A small link near the end of a toy shark's passive tail, hinged at both ends on upright steel pins. We need 100,000 a year.

Requirements, in mm, from the front hinge axis (x aft, z from the tail's centre line):
- Front pin: 2.0 diameter, fixed in the link ahead. This link turns on it between flats at about z 6.4 and -7.1.
- Rear pin: 2.0 diameter, 15 long, at x 15. It is pushed in from above and held here by a 2 mm long knurl, 2.09 across, at its lower end. Its top must lie below the skin.
- The next link turns on that pin between this piece's flats, at about z 4.4 and -5.2.
- Swing: 20° each way at both hinges.
- Outside: fair from 15.6 wide x 19 high at the front axis to 13 x 16 at the rear.
- Load: about 90 N on each front bearing, when a child forces the tail against its stop.
- Runs wet, without grease.

90 N on a bearing this small decides the tongues. Each is 4.8 mm wide and 1.6 mm thick with a 2.2 mm hole, which leaves 2 x 1.3 x 1.6 = 4.2 mm² beside the pin, or about 22 MPa. ABS takes that, and 0.2 mm of play lets the link swing freely in water. The tongues thicken toward their roots, where the swing leaves room.

The body is an injection moulded tube with a 1.3 mm wall. At the rear, the keel is thickened to about 3 mm, so the whole knurl bites in plastic. Its hole is 2.0 mm against the knurl's 2.09. The upper hole is 2.1 mm, so the pin drops through it and only the keel grips. A round well 3.6 mm across and 1 mm deep keeps the pin's top below the back.

Both ends have wavy edges that clear the neighbours through 20°. The next link's front edge then butts on the flank, so no separate stop is needed. Two slides form what lies across the core's draw.

The model, in build123d:

```python
"""Ring 5."""

import math
from bisect import bisect
from functools import cache
from itertools import accumulate
from build123d import *

THIN = 1.2
DRAFT, CORE_DRAFT = 1.0, 0.6
LEAD_IN = 0.3
FIT = 0.1
SIDES = (1, -1)
SEAM = -10
TIP_T = 2.4
HEAD = (
    (0, 3, -9, -12, 2.4, 2.2, 0),
    (0.4, 8, -7.5, -12.7, 2.6, 2.1, 0),
    (1.5, 13, -5.9, -13.5, 2.8, 2.0, 0),
    (4, 18.5, -4.1, -15, 2.9, 2.0, 0),
    (8, 22.5, -2.2, -17, 3.0, 2.0, 0),
    (14, 24.8, 0.2, -19.8, 3.0, 2.0, 0),
    (24, 25.6, 4, -24, 2.9, 2.0, 0),
    (36, 26, 8.5, -28.5, 2.8, 2.15, 0),
    (50, 27, 13.7, -30.8, 2.6, 2.45, 0),
    (70, 29.2, 20.3, -30.8, 2.4, 2.6, 0.1),
    (92, 30.4, 25.3, -30.8, 2.2, 2.7, 0.4),
    (115, 29, 26.6, -30.5, 2.1, 2.9, 0.7),
    (135, 26.2, 26.4, -29, 2.05, 3.0, 0.8),
    (158, 22.8, 25.6, -26.2, 2.05, 2.8, 0.8),
)
ARCH_STEPS = 28
RING_RIDGES = (10,)
SECOND_DORSAL = ((9.3, 7.6, 24.8, 1.5), (13, 8.3, 24, 1.4), (17, 11, 23.2, 1.2), (20.5, 15, 22.3, 1.0), (22.2, 18, 21.4, 0.8), (22.7, 19.2, 20.8, 0.5))
PELVIC_TAB, ANAL_TAB = ((8.5, 12.4), (13, 11.7)), ((12, 0), (18, 0))
PELVIC_TAB_Z, ANAL_TAB_Z = (-17.3, -13.5), (-14, -9.5)
TAIL = (
    (135, 25.8, 23.6, -29, 2.0, 3.2, 0.6), (149, 24.4, 23.2, -27.2, 2.0, 3.2, 0.6), (170, 21.4, 22.3, -24.6, 2.0, 3.2, 0.5),
    (187, 18.2, 21, -21.8, 2.1, 3.0, 0.2), (209, 14.2, 16.5, -17.2, 2.2, 2.9, 0), (232, 11, 12.9, -13.6, 2.3, 2.8, 0),
    (261, 7.8, 9.2, -9.9, 2.5, 2.8, 0), (276, 6.6, 7.7, -8.3, 2.7, 2.9, 0), (292, 5.6, 6.7, -7, 3.0, 3.0, 0), (302, 5, 6.1, -6.3, 3.0, 3.0, 0),
)
RING_WALLS = (1.6, 1.6, 1.5, 1.4, 1.3, 1.3)
HINGE_X = tuple(accumulate((149, 38, 22, 23, 29, 15, 16)))
SWING = (24, 21, 20, 20, 20, 20, 25)  # to each side
EDGES = ((5.5, -14, 4.5, 9, 7, 3.4), (5, -6.5, 3.4, 6.5, 2.8, 3.2), (6, -3, 3.8, 5, 1.6, 1.8), (5, -2.2, 2.8, 3.9, 1.7, 1.8),
         (4.2, -2.8, 2.2, 2.7, 1.3, 1.3), (3.8, -0.8, 2, 2.3, 1.3, 1.3), (3.4, 2.7, 1.3, 2, 1.3, 1.3))
CRESTS = (1, 0.95, 1, 1, 1, 0.84, 1)  # the waves are full at this share of the height, which leaves a lip behind each hole
KEEL_CRESTS, CREST_LEAD = (0.92, 0.92, 0.92, 0.92, 0.92, 0.77, 0.92), 0.03  # the same underneath, and a little sooner behind the gap
PEG_D = (4.2, 4.2, 4.2, 4.0, 2.0, 2.0, 2.0)
PEG_GRIP, PEG_RAMP = (1.5, 1.3, 1.2, 1.0), 0.45  # depth in the hole, and how much of it is ramped at the front
LIP_LAND, RAMP_ANGLE = 0.9, 33  # the rest of the lead-in is on the lip behind the hole
PEG_PLAY, END_PLAY, RUBBING = 0.4, 0.2, 0.03
TONGUE_T = (2.8, 2.6, 2.5, 2.5, 1.6, 1.6)
TONGUE_RIM = (0.8, 0.7, 0.7, 0.6, 1.4, 1.4, 1.1)
HEEL_SLOPE = 0.5  # the thinnest tongues thicken toward their roots
RING_PINS = {4: (-9.7, 18), 5: (-8.1, 15)}  # hinge: lower end, length
PIN_PLAY = 0.2
PIN_WELL_D, PIN_WELL_DEPTH = 3.6, 1
STOP_T, STOP_RIBS = 2, (2.6, 1, 0.8, 0.8)  # how far they stand in from the flanks of rings 1 to 4
ARM_SEAT = 21.4


def tan(degrees):
    return math.tan(math.radians(degrees))


@cache
def even(rows, count):
    """Rows at even steps, on smooth curves that pass through the given ones and never overshoot them."""
    steps = [math.hypot(b[0] - a[0], max(abs(v - u) for u, v in zip(a[1:4], b[1:4]))) for a, b in zip(rows, rows[1:])]
    rates = [[(v - u) / h for u, v in zip(a, b)] for a, b, h in zip(rows, rows[1:], steps)]
    slopes = [rates[0], *([2 * p * q / (p + q) if p * q > 0 else 0 for p, q in zip(a, b)] for a, b in zip(rates, rates[1:])), rates[-1]]
    run, out = [0, *accumulate(steps)], []
    for i in range(count):
        s = run[-1] * i / (count - 1)
        k = min(bisect(run, s), len(steps)) - 1
        h, t = steps[k], (s - run[k]) / steps[k]
        out.append(tuple((1 + 2 * t) * (1 - t) ** 2 * a + t * (1 - t) ** 2 * h * p + t * t * (3 - 2 * t) * b + t * t * (t - 1) * h * q
                         for a, b, p, q in zip(rows[k], rows[k + 1], slopes[k], slopes[k + 1])))
    return tuple(out)


def row_at(rows, x):
    """The sizes of a lofted body at x."""
    fine = even(rows, 400)
    k = min(max(bisect(fine, (x,)), 1), len(fine) - 1)
    a, b = fine[k - 1], fine[k]
    t = min(max((x - a[0]) / (b[0] - a[0]), 0), 1)
    return tuple(u + t * (v - u) for u, v in zip(a, b))


def inset(rows, wall, ways, stations):
    """The rows of the room inside a body: each size moves in by the wall, measured square to the surface."""
    ball = [(wall * math.sin(k * math.pi / 24), wall * math.cos(k * math.pi / 24)) for k in range(-12, 13)]
    out = []
    for x in stations:
        row = list(row_at(rows, x))
        for i, way in enumerate(ways, 1):
            row[i] = way * min(way * row_at(rows, x + along)[i] - across for along, across in ball)
        out.append((x, *row[1:]))
    return tuple(out)


def arch(centre, across, up, power, ridges=(), ridge=0, skew=0, steps=ARCH_STEPS):
    """Half an outline, from centre + across over centre + up to centre - across. Power 2 is an ellipse; it leans in for draft."""
    centre, across, up = Vector(centre), Vector(across), Vector(up)
    half, high = across.length, up.length
    lean = min(tan(2 * DRAFT) * high, half / 2)
    fine = []
    for k in range(401):
        c, rise = math.cos(k * math.pi / 400), math.sin(k * math.pi / 400) ** (2 / power) if 0 < k < 400 else 0
        side = math.copysign(abs(c) ** (2 / power), c)
        fine.append(complex((half - lean * rise) * side, high * rise * (1 + skew * side)))
    run = [0, *accumulate(abs(b - a) for a, b in zip(fine, fine[1:]))]
    points = []
    for k in range(steps + 1):
        i = min(bisect(run, run[-1] * k / steps), 400) - 1
        way = (fine[i + 1] - fine[i]) / abs(fine[i + 1] - fine[i])
        p = fine[i] + way * (run[-1] * k / steps - run[i]) - 1j * way * ridge * (min(k, steps - k) in ridges)
        points.append(centre + across * (p.real / half) + up * (p.imag / high))
    ends = [(up * way - across * (lean / half)).normalized() * (run[-1] / steps) for way in (1, -1)]
    return Edge.make_spline(points, ends, parameters=list(range(steps + 1)), scale=False)


def foil(z, front, rear, half):
    """A level section of an upright fin, thickest ahead of its middle."""
    turns = [(k + 0.5) * math.pi / 12 for k in range(5, 29)]
    points = [((front + rear - (rear - front) * math.cos(t)) / 2, half * math.sin(t) * (1 + 0.25 * math.cos(t)), z) for t in turns]
    return Face(Wire([Edge.make_spline(points, periodic=True, parameters=list(range(25)))]))


@cache
def upright_fin(rows, count=16):
    with BuildPart() as fin:
        loft([foil(*row) for row in even(rows, count)])
    return fin.part


@cache
def tail_body(ring, wall=0):
    """The length of the tail that a ring (0 to 5) is cut from; with a wall, the room inside it."""
    start, end = HINGE_X[ring] + EDGES[ring][1] - wall, HINGE_X[ring + 1] + EDGES[ring + 1][0] + 1 + wall
    stations = [start + (end - start) * k / 5 for k in range(6)]
    sections = []
    for x, half, top, bottom, above, below, ridge in inset(TAIL, wall, (1, 1, -1), stations):
        centre = (x - HINGE_X[ring], 0, 0)
        steps = ARCH_STEPS if ring == 0 else 14
        sections.append(Face(Wire([arch(centre, (0, half, 0), (0, 0, top), above, RING_RIDGES, ridge * (ring == 0), steps=steps),
                                   arch(centre, (0, -half, 0), (0, 0, bottom), below, steps=steps)])))
    with BuildPart() as body:
        loft(sections)
    return body.part


def edge_x(hinge, z, behind=False):
    """How far aft of a hinge the piece ahead ends at height z, or the piece behind begins."""
    back, flank, back_gap, flank_gap, *points = EDGES[hinge]
    if behind:
        back, flank = back + back_gap, flank + flank_gap
    on_head = hinge == 0 and not behind
    top, bottom = row_at(HEAD if on_head else TAIL, HINGE_X[hinge] + back)[2:4]
    waist = SEAM if on_head else 0
    rise = (z - waist) / ((top if z > waist else bottom) - waist)
    crest, power = (CRESTS[hinge], points[behind]) if z > waist else (KEEL_CRESTS[hinge] - CREST_LEAD * behind, points[1] + 1.1)
    t = min(rise / crest, 1) ** power
    return flank + (back - flank) * (0.15 * rise + 0.85 * t * t * (3 - 2 * t))


def edge_points(hinge, behind=False):
    """Points (x, z) of a wavy edge, from below."""
    high = 0.5 - row_at(TAIL, HINGE_X[hinge])[3]
    return [(edge_x(hinge, high * k / 18, behind), high * k / 18) for k in range(-18, 19)]


@cache
def past_edge(hinge, behind=False):
    """All that lies aft of the edge of the piece ahead of a hinge, or forward of the edge of the piece behind it."""
    points, far = edge_points(hinge, behind), -80 if behind else 80
    with BuildPart() as space:
        with BuildSketch(Plane.XZ):
            with BuildLine():
                Spline(points)
                Polyline(points[-1], (points[-1][0], 80), (far, 80), (far, -80), (points[0][0], -80), points[0])
            make_face()
        extrude(amount=80, both=True)
    return space.part


def taper(x, y, z0, z1, d, mode=Mode.ADD, draft=CORE_DRAFT):
    """An upright boss or cored hole, d across at z0, that widens by its draft toward z1."""
    with Locations(Plane((x, y, z0), z_dir=(0, 0, z1 - z0))):
        Cone(d / 2, d / 2 + abs(z1 - z0) * tan(draft), abs(z1 - z0), align=(Align.CENTER, Align.CENTER, Align.MIN), mode=mode)


def bore(x, y, mouth, floor, d, lead_in=LEAD_IN, mode=Mode.SUBTRACT, draft=0):
    """An upright hole from its mouth to its floor, d across at half its depth, with a lead-in."""
    chamfered, lean = [(d / 2 + lead_in, mouth)] if lead_in else [], abs(floor - mouth) / 2 * tan(draft)
    with BuildPart() as hole:
        turned([(0, mouth), *chamfered, (d / 2 + lean, mouth + math.copysign(lead_in, floor - mouth)), (d / 2 - lean, floor), (0, floor)])
    with Locations((x, y, 0)):
        add(hole.part, mode=mode)


def slot(start, end, width, z0, z1, mode=Mode.ADD):
    """An upright tab or slot with round ends about two points."""
    middle = [(a + b) / 2 for a, b in zip(start, end)]
    with BuildSketch(Plane.XY.offset(z0)) as outline:
        SlotCenterPoint(middle, end, width)
    extrude(outline.sketch, amount=z1 - z0, mode=mode)


def turned(profile, mode=Mode.ADD):
    """A body of revolution about z from points (radius, z)."""
    with BuildSketch(Plane.XZ) as section:
        with BuildLine():
            Polyline(profile, close=True)
        make_face()
    revolve(section.sketch, Axis.Z, mode=mode)


def end_play(side):
    """The tail's weight lies on the lower tongues; the upper ones have play."""
    return RUBBING if side < 0 else END_PLAY


@cache
def seat(hinge, side):
    """How far from the centre line the face lies that a hinge's upper (1) or lower (-1) tongue runs on."""
    x = HINGE_X[hinge] + EDGES[hinge][0]
    if hinge == 0:
        return ARM_SEAT if side > 0 else -row_at(HEAD, x)[3] - TIP_T
    _, half, top, bottom, above, below, _ = row_at(TAIL, x)
    high, power, wall = *((top, above) if side > 0 else (-bottom, below)), RING_WALLS[hinge - 1]
    swept = tongue_width(hinge) / 2 + EDGES[hinge][0] * tan(SWING[hinge])
    under_wall = (high - wall) * (1 - (swept / (half - wall)) ** power) ** (1 / power) + end_play(side) + 0.18
    under_rib = seat(hinge - 1, side) - end_play(side) - TONGUE_T[hinge - 1] - (x - HINGE_X[hinge - 1]) * tan(CORE_DRAFT)
    return min(under_wall - 2 * FIT, under_rib - FIT / 2, high - wall - 2 * FIT)


def rib(start, end, width, level, side, thick=10):
    """A rib along a ring's crown or keel. Its inner face is at level where x is 0; it grows aft, so that the core draws forward."""
    def across(x):
        grown = x * tan(CORE_DRAFT)
        half, inner, outer = width / 2 + grown, side * (level - grown), side * (level + thick - grown)
        return Face(Wire.make_polygon([(x, -half, inner), (x, half, inner), (x, half, outer), (x, -half, outer)]))
    with BuildPart() as body:
        loft([across(start), across(end)], ruled=True)
    return body.part


def tongue_width(hinge):
    return PEG_D[hinge] + 2 * TONGUE_RIM[hinge]


def tongue_level(hinge, side):
    return seat(hinge, side) - end_play(side) - TONGUE_T[hinge]


@cache
def tongue(hinge, side):
    """A tongue with the hole for its pin, or with its peg: both rings go oval as that snaps in."""
    width, level, face = tongue_width(hinge), tongue_level(hinge, side), seat(hinge, side) - end_play(side)
    with BuildPart() as body:
        add(rib(-width, EDGES[hinge][0] + EDGES[hinge][2] + 1, width, level, side, TONGUE_T[hinge]))
        with BuildSketch() as nose:
            with Locations((-width, 0)):
                Rectangle(2 * width, 2 * width)
            Circle(width / 2, mode=Mode.SUBTRACT)
        extrude(nose.sketch, amount=40, both=True, mode=Mode.SUBTRACT)
        if hinge in RING_PINS:
            toe, root = edge_x(hinge, side * face) + width / 2 * tan(SWING[hinge]) + PEG_PLAY, EDGES[hinge][0] + EDGES[hinge][2]
            with BuildSketch(Plane.XZ) as heel:
                with BuildLine():
                    Polyline((toe, side * (face - FIT)), (root, side * (face + (root - toe) * HEEL_SLOPE)), (root, side * (face - FIT)), close=True)
                make_face()
            extrude(heel.sketch, amount=width / 2 - FIT, both=True)
            bore(0, 0, side * (face + FIT), side * (level - FIT), PEG_D[hinge] + PIN_PLAY)
        else:
            radius, root, top = PEG_D[hinge] / 2, face - TONGUE_T[hinge] / 2, seat(hinge, side) + PEG_GRIP[hinge]
            with BuildPart():
                turned([(0, side * root), (radius, side * root), (radius, side * (top - FIT)), (radius - FIT, side * top), (0, side * top)])
                split(bisect_by=Plane((-radius, 0, side * (top - PEG_RAMP)), z_dir=(-tan(RAMP_ANGLE), 0, side)), keep=Keep.BOTTOM)
    return body.part


def lip_ramp(hinge, side, grown=0, depth=1):
    """What is cut from the lip behind a peg's hole, to lead the peg in."""
    start, face, run = (PEG_D[hinge] + PEG_PLAY) / 2 + LIP_LAND - grown, seat(hinge, side), EDGES[hinge][0] - 2
    with BuildPart() as ramp:
        with BuildSketch(Plane.XZ):
            with BuildLine():
                Polyline((start, side * (face - depth)), (start, side * face), (start + run, side * (face + run * tan(RAMP_ANGLE))),
                         (start + run, side * (face - depth)), close=True)
            make_face()
        extrude(amount=tongue_width(hinge) / 2 + THIN + grown, both=True)
    return ramp.part


def thrust_pad(hinge, side):
    """The flat round a peg's hole, inside the piece ahead."""
    return rib(-tongue_width(hinge) / 2 - THIN, EDGES[hinge][0] + 4, tongue_width(hinge) + THIN, seat(hinge, side), side)


def ring_length(ring):
    return HINGE_X[ring + 1] - HINGE_X[ring]


def stop_rib(ring, side):
    """A gusset inside a ring's flank, which rises toward its rear edge."""
    def across(x, high):
        inner = row_at(TAIL, HINGE_X[ring] + x)[1] - RING_WALLS[ring] - high
        half = STOP_T / 2 + (x - end) * tan(DRAFT)
        return Face(Wire.make_polygon([(x, side * y, z) for y, z in ((inner, -half), (inner, half), (inner + 8, half), (inner + 8, -half))]))
    end = ring_length(ring) + EDGES[ring + 1][1] + 1
    with BuildPart() as body:
        loft([across(end - 4 * STOP_RIBS[ring] - 2, -LEAD_IN), across(end, STOP_RIBS[ring] + LEAD_IN)], ruled=True)
    return body.part


@cache
def ring_room(ring, wall):
    with BuildPart() as room:
        add(tail_body(ring, wall))
        for side in SIDES:
            if ring < len(STOP_RIBS):
                add(stop_rib(ring, side), mode=Mode.SUBTRACT)
            add(rib(-20, ring_length(ring) + 12, tongue_width(ring), tongue_level(ring, side), side), mode=Mode.SUBTRACT)
            with Locations((ring_length(ring), 0, 0)):
                add(thrust_pad(ring + 1, side), mode=Mode.SUBTRACT)
    return room.part


def pin_well_floor(hinge):
    return row_at(TAIL, HINGE_X[hinge])[2] - PIN_WELL_DEPTH


@cache
def ring_holes(ring):
    """The holes for the next piece's pegs or pin, and the slots for the small fins."""
    hinge, x = ring + 1, ring_length(ring)
    with BuildPart() as holes:
        if hinge >= len(PEG_GRIP):
            taper(x, 0, pin_well_floor(hinge), pin_well_floor(hinge) + 3, PIN_WELL_D, draft=3 * DRAFT)
        for side in SIDES:
            inner, outer = side * (seat(hinge, side) - 0.5), side * (seat(hinge, side) + 5)
            if hinge in RING_PINS:
                bore(x, 0, outer, inner, PEG_D[hinge] + FIT * (side > 0), 0, Mode.ADD)
            else:
                taper(x, 0, inner, outer, PEG_D[hinge] + PEG_PLAY)
            if ring == 1:
                slot(*((x, y * side) for x, y in PELVIC_TAB), THIN + FIT, -25, PELVIC_TAB_Z[1] + 1)
        if ring == 3:
            slot(*ANAL_TAB, THIN + FIT, -20, ANAL_TAB_Z[1] + 2)
    return holes.part


@cache
def make_ring(ring):
    with BuildPart() as piece:
        add(tail_body(ring))
        if ring == 3:
            add(upright_fin(SECOND_DORSAL))
        add(ring_room(ring, RING_WALLS[ring]), mode=Mode.SUBTRACT)
        add(past_edge(ring, True), mode=Mode.SUBTRACT)
        with Locations((ring_length(ring), 0, 0)):
            add(past_edge(ring + 1), mode=Mode.SUBTRACT)
            if ring + 1 < len(PEG_GRIP):
                add([lip_ramp(ring + 1, side) for side in SIDES], mode=Mode.SUBTRACT)
        add(ring_holes(ring), mode=Mode.SUBTRACT)
        for side in SIDES:
            add(tongue(ring, side))
    return piece.part


result = make_ring(4)
```
